The working surface of a training bench lies on a frame of 40 mm slotted bars with an outline of 920 × 550 mm; positions count from its centre. The corner posts have M8 threads at (±440, ±255), and the slots along the bars' centre lines take M5 nuts anywhere; two trays are each held from above by two M5 screws, at (−94, 50) and (−94, −70), and at (−330, 38) and (−330, −82), while loose blocks are stacked directly on the right half. A robot places parts in the trays, so they should sink by less than 1 mm when a trainee leans on the middle with 800 N; 100 are needed a year for indoor use.

Sag decides the thickness. The plate spans 470 × 840 mm between the bars. Taken as resting freely there, a 10 mm aluminium plate sags 0.016 × 800 × 470² / 6.55 × 10⁶ = 0.43 mm under the load. A 6 mm plate would sag about 2 mm. The two long bars bend as well: with 400 N at the middle of each and a second moment of 140 000 mm⁴, they sag by up to 400 × 840³ / (48 × 70 000 × 140 000) = 0.50 mm. Together that is 0.93 mm, just within the limit of 1 mm. An 8 mm plate would sag 0.84 mm by itself, and 1.34 mm with the bars, which is too much.

The top is laser-cut from 6061 to 970 × 600 mm, 25 mm beyond the frame on each side. Its edges are broken, its holes are drilled and tapped in a jig, and it is anodised.

Four M8 screws go into the posts and eight M5 screws into the bars, two along each side. All are countersunk flush, so blocks and trays lie flat. The trays' M5 threads are cut straight into the plate. At 10 mm it is thick enough for them, so no nuts are needed underneath.

CAD program (CadQuery, mm):

```python
"""Table top."""

import cadquery as cq

CLEAR = {3: 3.4, 4: 4.5, 5: 5.5, 6: 6.6, 8: 9, 10: 11, 12: 13.5, 16: 18}
TOP_T = 10
OVERHANG = 25
TOP_SCREW_IN = 90  # from the corners, along the front table's top rails
LONG, WIDE = 920, 550
TRAY_SCREWS = [(0, -60), (0, 60)]
FRONT_TRAYS = [(-94, -10), (-330, -22)]


def corners(w, h):
    return [(x * w / 2, y * h / 2) for x in (-1, 1) for y in (-1, 1)]


def countersunk(body, m, at):
    """A hole for an ISO 10642 screw whose head is flush with the top."""
    return body.faces(">Z").workplane().pushPoints(at).cskHole(CLEAR[m], 2.24 * m, 90)


rail_screws = corners(LONG - 40, WIDE - 2 * TOP_SCREW_IN) + corners(LONG - 2 * TOP_SCREW_IN, WIDE - 40)
tray_screws = [(x + dx, y + dy) for x, y in FRONT_TRAYS for dx, dy in TRAY_SCREWS]

top = (
    cq.Workplane("XY")
    .box(LONG + 2 * OVERHANG, WIDE + 2 * OVERHANG, TOP_T, centered=(True, True, False))
    .edges("|Z")
    .fillet(5)
)
top = countersunk(top, 8, corners(LONG - 40, WIDE - 40))
top = countersunk(top, 5, rail_screws)
top = top.faces(">Z").workplane().pushPoints(tray_screws).hole(5)

result = top
```
